- This pinion drives the output wheel of a 30 kg cm servo, at 3:1, and is the most heavily loaded one in it.
- Heights run down from its upper end face, in mm.
- It turns on a fixed-position steel pin, 2 h6, at up to 184 rpm.
- Output wheel: 33 teeth, module 0.5, 20°, profile shift −0.5, 17.0 outside, axis 11.0 away, from 3.15 to 7.55.
- A wheel pressed onto its upper end, from 0.1 to 2.8, brings 1.07 N m at stall. The wheel's bore can be cut to suit, up to 6 mm across.
- End room: 7.8 between a bush above and another gear's end face below, of which 0.25 is play.
- Looseness on the pin shows at the servo's horn, so keep it near 0.01.
- Lithium grease. 50,000 pieces a year.

At stall the teeth carry 1.07/0.00275 = 390 N. Over the 4.4 mm mesh that is 390/(4.4 × 0.5) = 177 MPa before the form factor, about 500 at the root, so the pinion is 16MnCr5, hobbed and case-hardened.

A 3:1 ratio gives 11 teeth. A shift of +0.5 thickens them and puts the root at 4.75 mm, which leaves 1.37 mm of steel round the pin. That is enough to bore it through and let it run on the pin.

The length is 7.55, the end room less its play. The upper 2.8 mm is turned down to 6.02, and these shortened teeth press into a wheel broached to 6.00, so the joint can't slip.

The bore is 2.01 for a 2 mm pin. Pressing the wheel on closes it slightly, so it is left undersize and lapped to its gauge pin after pressing.

CAD program (build123d, mm):

```python
"""Pinion 3, drawn upside down: its upper end face is on z = 0, and z runs down in the servo."""

import math
from build123d import *

LEAD_IN = 0.3
PROUD = 0.1
STAGES = [(0.3, 9, 51, 0.5, 3.5), (0.3, 12, 48, 0.55, 4.48), (0.3, 11, 49, 0.55, 4.17), (0.5, 11, 33, 0.5, 6.95)]
PRESSURE_ANGLE = 20
THINNING = {0.3: 0.025, 0.5: 0.012}         # of each gear's teeth, by module: 0.33 degrees at the output, 0.55 with the bearings' play
PINION3_BORE = 2.01
BUSH_H = 2.2
STUB_PRESS = 0.02
END_PLAY = 0.25
FACE_GAP = 0.35
LOWER_BUSH_Z = 22.7
UPPER_BUSH_Z = 35.7
WHEEL1_H = 1
WHEEL2_H = 1.2
WHEEL3_H = 2.7
WHEEL3_BORE = 6
GEAR1_Z = LOWER_BUSH_Z + BUSH_H
GEAR_TOP_Z = UPPER_BUSH_Z - END_PLAY
WHEEL1_Z, WHEEL3_Z = GEAR1_Z + PROUD, GEAR_TOP_Z - PROUD - WHEEL3_H
WHEEL2_Z = WHEEL1_Z + WHEEL1_H + FACE_GAP
GEAR3_Z = WHEEL2_Z + WHEEL2_H + FACE_GAP
HUB_D = 10
PINION3 = (3, WHEEL3_BORE, GEAR_TOP_Z - WHEEL3_Z, GEAR_TOP_Z - GEAR3_Z)
UP = (Align.CENTER, Align.CENTER, Align.MIN)


def polar(radius, angle):
    return radius * math.cos(angle), radius * math.sin(angle)


def gear_outline(module, teeth, shift, outside_d):
    """Involute teeth, the first one on +X."""
    alpha = math.radians(PRESSURE_ANGLE)
    pitch_r, tip_r = module * teeth / 2, outside_d / 2
    base_r, root_r = pitch_r * math.cos(alpha), pitch_r + module * (shift - 1.25)
    thickness = module * (math.pi / 2 + 2 * shift * math.tan(alpha)) - THINNING[module]

    def half_angle(radius):
        roll = math.acos(min(base_r / radius, 1))
        return thickness / (2 * pitch_r) + math.tan(alpha) - alpha - math.tan(roll) + roll

    fillet_r, step = root_r + 0.25 * module, 2 * math.pi / teeth
    foot_r = max(base_r, fillet_r)
    flank = (foot_r, 0.55 * foot_r + 0.45 * tip_r, tip_r)
    with BuildLine() as tooth:
        for side in (-1, 1):
            ThreePointArc(*[polar(r, side * half_angle(r)) for r in flank])
            if foot_r > fillet_r:
                Line(*[polar(r, side * half_angle(r)) for r in (fillet_r, foot_r)])
        ThreePointArc(*[polar(tip_r, side * half_angle(tip_r)) for side in (-1, 0, 1)])
        ThreePointArc(polar(fillet_r, half_angle(fillet_r)), polar(root_r, step / 2), polar(fillet_r, step - half_angle(fillet_r)))
    with BuildSketch() as outline:
        make_face([edge.rotate(Axis.Z, 360 * n / teeth) for n in range(teeth) for edge in tooth.edges()])
    return outline.sketch


def pinion_outline(stage):
    module, teeth, _, shift, tip_d = STAGES[stage]
    return gear_outline(module, teeth, shift, tip_d)


def turned(*points):
    """The half section through (radius, z) points, to be revolved about Z."""
    with BuildSketch(Plane.XZ) as section:
        with BuildLine():
            Polyline(*points, close=True)
        make_face()
    return section.sketch


def stub_pinion(stage, wheel_bore, stub_h, length):
    # its teeth are turned down at z = 0 to a toothed stub, which is pressed into a wheel's broached hole
    stub_r = (wheel_bore + STUB_PRESS) / 2
    with BuildPart() as pinion:
        extrude(pinion_outline(stage), amount=length)
        revolve(turned((stub_r - LEAD_IN / 3, 0), (HUB_D, 0), (HUB_D, stub_h), (stub_r, stub_h), (stub_r, LEAD_IN)), Axis.Z, mode=Mode.SUBTRACT)
    return pinion.part


def bored_pinion(bore, stage, wheel_bore, stub_h, length):
    # it runs on the centre pin
    with BuildPart() as pinion:
        add(stub_pinion(stage, wheel_bore, stub_h, length))
        Cylinder(bore / 2, length, align=UP, mode=Mode.SUBTRACT)
    return pinion.part


result = bored_pinion(PINION3_BORE, *PINION3)
```
